A white service robot should look as if it wears a dress shirt, and this dark piping draws the shirt's edge on its chest. The chest is a removable front cover with a doubly curved face. In mm from the midplane, with y rearward and z up from the counter, its middle lies at y −116 at z 195, −198 at z 298, −213 at z 350 and −197 at z 440. The cover starts at z 143. At the top it ends at a seam at y −132, and a neck opening 91 mm wide cuts into its middle. A bow tie, 88 mm wide and 50 mm high, sits at z 402. The piping carries no load but is wiped daily. One per robot, 60 a year.

The line has to lie tight on a surface that curves both ways. A straight moulded strip would twist and lift in the bends, and masked paint would give no raised edge. One printed piece, open at the top, comes with the curve in it: its back copies the cover with 0.04 mm left for glue. Sintering strays by about 0.3%, which is 0.9 mm over the piece's 305 mm height, so the thin piping is pressed against the cover and taped down until a gap-filling glue has set. Sintered PA12 has no tool cost, and dark paint gives it a surface that wipes clean.

The piping is 5 mm wide and stands 2 mm proud, enough to throw a shadow. Plain outer edges would catch a cloth, as they would be as sharp as 54° where the chest slopes. They therefore have a radius of 1 mm. It runs on round both ends, whose corners have a radius of 2 mm to let it pass. The outline starts at z 178, widens over the chest and closes in to 49 mm each side of the middle. There it passes the bow tie and the neck opening. Both ends stop 5 mm short of the seam, so the piping stays with the front cover when that comes off.

CAD program (build123d, mm):

```python
"""Chest trim. The raised piping round the shirt front."""

import math
from functools import cache
from build123d import *

GLUE_LINE = 0.04
J1_SEAM = (135, -160, 406)
FORM_DRAFT = 0.03
WAIST_Z = 143
CHEST = ((120, -80, 54, 111, 3.3, 3.3), (155, -91, 48, 111, 3.3, 3.3), (195, -116, 42, 119, 2.9, 3), (242, -159, 31, 135, 2.6, 2.7), (298, -198, 15, 146, 2.4, 2.5),
         (350, -213, -3, 140, 2.5, 2.5), (400, -209, -22, 127, 2.6, 2.6), (440, -197, -48, 109, 2.6, 2.5), (469, -181, -82, 80, 2.4, 2.3), (483, -160, -126, 30, 2, 2))
SIDE_SEAM = ((-2, 113), (-113, 345), (-155, 355), (-160, 408))  # (y, z) along the chest's widest line
TOP_SEAM, SEAM_R = ((-220, -224), (-88, -132), (88, -132), (220, -224)), 12  # (x, y) over the shoulders
TRIM = ((20, 178), (84, 240), (96, 312), (50, 412), (49, 520))
TRIM_W, TRIM_T, TRIM_RADII = 5, 2, (25, 90, 110, 100)
EDGE_R, END_R = 1, 2  # on the outer edges, for the cloth; on the corners of both ends


def section(y0, z0, y1, z1, half, n0, n1):
    """Points on the +x half of a superellipse from (y1, z1) to (y0, z0). n is 2 for an ellipse, and more for a fuller end."""
    middle, across, points = Vector(0, y0 + y1, z0 + z1) / 2, Vector(0, y1 - y0, z1 - z0) / 2, []
    for k in range(25):
        c, s = math.cos(k * math.pi / 24), abs(math.sin(k * math.pi / 24))
        n = n1 if c > 0 else n0
        points.append(middle + (Vector(half * s, 0, 0) + across * c) / (abs(c) ** n + s ** n) ** (1 / n))
    return points


def faired(rows, steps=3):
    """More rows, on cubic splines through the given ones."""
    rows = [(*r, 2, 2)[:7] for r in rows]
    last, out = len(rows) - 1, []
    slopes = [[b - a for a, b in zip(rows[max(k - 1, 0)], rows[max(k, 1)])] for k in range(last + 1)]
    for k in list(range(1, last)) * 20:
        slopes[k] = [(3 * (b - a) - p - q) / 4 for a, b, p, q in zip(rows[k - 1], rows[k + 1], slopes[k - 1], slopes[k + 1])]
    for i in range(last * steps + 1):
        k = min(i // steps, last - 1)
        t = i / steps - k
        out.append([a + t * t * (3 - 2 * t) * (b - a) + t * (1 - t) * (p * (1 - t) - q * t) for a, b, p, q in zip(rows[k], rows[k + 1], slopes[k], slopes[k + 1])])
    return out


def inset(rows, wall):
    """The rows moved inward by a wall; the first and last stay in their planes."""
    out = []
    for k, row in enumerate(rows):
        a, b = rows[max(k - 1, 0)], rows[min(k + 1, len(rows) - 1)]
        ends = []
        for i, way in ((0, 1), (2, -1)):
            normal = Vector(b[i + 1] - a[i + 1], a[i] - b[i]) if 0 < k < len(rows) - 1 else Vector(row[2] - row[0], row[3] - row[1])
            point = Vector(row[i], row[i + 1]) + normal.normalized() * way * wall
            ends += [point.X, point.Y]
        run, moved = (Vector(q[0] + q[2] - p[0] - p[2], q[1] + q[3] - p[1] - p[3]) / 2 for p, q in ((a, b), (row, ends)))
        flare = (b[4] - a[4]) / run.length
        out.append((*ends, row[4] - wall * min(math.hypot(1, flare), 3) + flare * moved.dot(run.normalized()), *row[5:]))
    return out


def level(rows):
    return tuple((front, z, back, z, *rest) for z, front, back, *rest in rows)


def cut(*solids):
    add(list(solids), mode=Mode.SUBTRACT)


@cache
def chest_half(back, wall=0):
    """The back or front of the chest. Toward the seam and past it, each section runs on straight, with draft"""
    sections = []
    for row in inset(faired(level(CHEST)), wall):
        half = section(*row)[::1 if back else -1][:13]
        half += [half[-1] + Vector(0, half[-1].Y - half[-2].Y) * k for k in range(1, 10)]
        for before, p in zip(half, half[1:]):
            p.X = max(p.X, before.X + FORM_DRAFT * abs(p.Y - before.Y))
        sections.append(half)
    side = Face.make_surface_from_array_of_points(sections, tol=0.03, min_deg=3, max_deg=3)
    low, foot, high = side.edges().filter_by(lambda e: e.center().X > 1).sort_by(Axis.Z)
    floor = Face.make_surface_from_curves(foot, foot.mirror(Plane.YZ))
    caps = [Face(Wire([e, e.mirror(Plane.YZ), floor.edges().sort_by(Axis.Z)[k]])) for e, k in ((low, 0), (high, -1))]
    return Solid(Shell([side, side.mirror(Plane.YZ), floor, *caps])).fix()


def front_zone():
    """All that lies before the chest's seam. Its two stretches meet inside the shoulder openings."""
    meeting, stretches = Plane((0, -160, J1_SEAM[2] - 10)).rotated((-6, 0, 0)), []
    for plane, seam, ends, keep in ((Plane.YZ.offset(-220), SIDE_SEAM, [(-260, z) for _, z in SIDE_SEAM[::3]], Keep.BOTTOM),
                                    (Plane.XY.offset(WAIST_Z), TOP_SEAM, [(x, -260) for x, _ in TOP_SEAM[::3]], Keep.TOP)):
        with BuildPart() as stretch:
            with BuildSketch(plane):
                with BuildLine():
                    FilletPolyline(*seam, radius=SEAM_R)
                    Polyline(seam[0], *ends, seam[-1])
                make_face()
            extrude(amount=440, dir=plane.z_dir)
            split(bisect_by=meeting, keep=keep)
        stretches.append(stretch.part)
    return stretches[0] + stretches[1]


with BuildSketch() as bib:
    Polygon(*TRIM, *[(-x, z) for x, z in TRIM[::-1]], align=None)
    for (_, z), radius in zip(TRIM, TRIM_RADII):
        fillet([v for v in bib.vertices() if abs(v.Y - z) < 0.01], radius)
with BuildPart() as trim:
    with BuildSketch(Plane.XZ):
        add(bib.sketch)
        offset(amount=TRIM_W / 2)
        offset(amount=-TRIM_W, mode=Mode.SUBTRACT)
    extrude(amount=250)
    add(Pos(0, -TRIM_W, 0) * front_zone(), mode=Mode.INTERSECT)
    add(chest_half(False, -TRIM_T), mode=Mode.INTERSECT)
    cut(chest_half(False, -GLUE_LINE))
    split(bisect_by=Plane.YZ)  # one half is rounded, then mirrored
    fillet(trim.faces().filter_by(Axis.Y)[0].edges().filter_by(GeomType.LINE), END_R)
    outside = min(trim.faces().filter_by(GeomType.BSPLINE), key=lambda f: f.bounding_box().min.Y)
    fillet([e for e in outside.edges() if e.center().X > 1], EDGE_R)
    mirror(about=Plane.YZ)

result = trim.part
```
